- The part holds a trolley's side plate on the end of the crosshead that carries a hoist, by clamping the plate against the crosshead's shoulder.
- Datum: the plate's outer face.
- Trunnion: 40 mm in diameter, standing 18 mm out of the plate, with an M12 thread 28 mm deep in its end.
- The plate round the trunnion is flat.
- Clamping force: 30 kN. The plate must not work loose as the trolley is pushed and stopped.
- No screw head may stand out where a sleeve or cable could catch.
- Dry indoor air.
- Yearly need: 40.

To clamp the plate, the cap must bear on it and never on the trunnion's end. Its 40.2 mm bore is therefore 19 mm deep over an 18 mm trunnion, which leaves 1 mm for the screw to draw up.

At 62 mm across, the rim presses on about 1,590 mm² after its chamfers: 30,000 / 1,590 = 19 MPa. The screw's head bends the 10 mm floor with a lever of 12 mm: 6 x 30,000 x 12 / (π x 40.2 x 10²) = 171 MPa at the bore, a little over half of C45's yield.

An M12 cap screw sits in a recess 20 mm wide and 13 mm deep, so its 12 mm head is sunk. Bore, floor and recess add up to the 42 mm length. It is all round work, turned from bar from both ends, with a 3 mm chamfer on the exposed rim.

The part in OpenSCAD (millimetres):

```openscad
// Trunnion cap.

$fn = 96;

LEAD_IN = 0.5;
CLEAR_12 = 13.5;
CHEEK_T = 12;
TRUNNION_D = 40;
TRUNNION_L = 30;
TRUNNION_CAP_D = 62;
TRUNNION_CAP_L = 42;
TRUNNION_CAP_SINK = 13;
TOP_CHAMFER = 3;
eps = 0.01;

// Round metal along z.
module rod(d, z0, z1) {
    translate([0, 0, z0])
        cylinder(d = d, h = z1 - z0);
}

// Round metal with chamfered rims.
module eased_rod(d, z0, z1, bottom, top) {
    r = d / 2;
    rotate_extrude()
        polygon([
            [0, z0],
            [r - bottom, z0],
            [r, z0 + bottom],
            [r, z1 - top],
            [r - top, z1],
            [0, z1]
        ]);
}

// Cone that opens the rim of a bore at z = 0.
module lead_in(d, size) {
    translate([0, 0, -eps])
        cylinder(r1 = d / 2 + size + eps, r2 = d / 2, h = size + eps);
}

difference() {
    eased_rod(TRUNNION_CAP_D, 0, TRUNNION_CAP_L, LEAD_IN, TOP_CHAMFER);
    rod(TRUNNION_D + 0.2, -eps, TRUNNION_L - CHEEK_T + 1);
    lead_in(TRUNNION_D + 0.2, LEAD_IN);
    rod(CLEAR_12, -eps, TRUNNION_CAP_L + eps);
    rod(20, TRUNNION_CAP_L - TRUNNION_CAP_SINK, TRUNNION_CAP_L + eps);
}
```
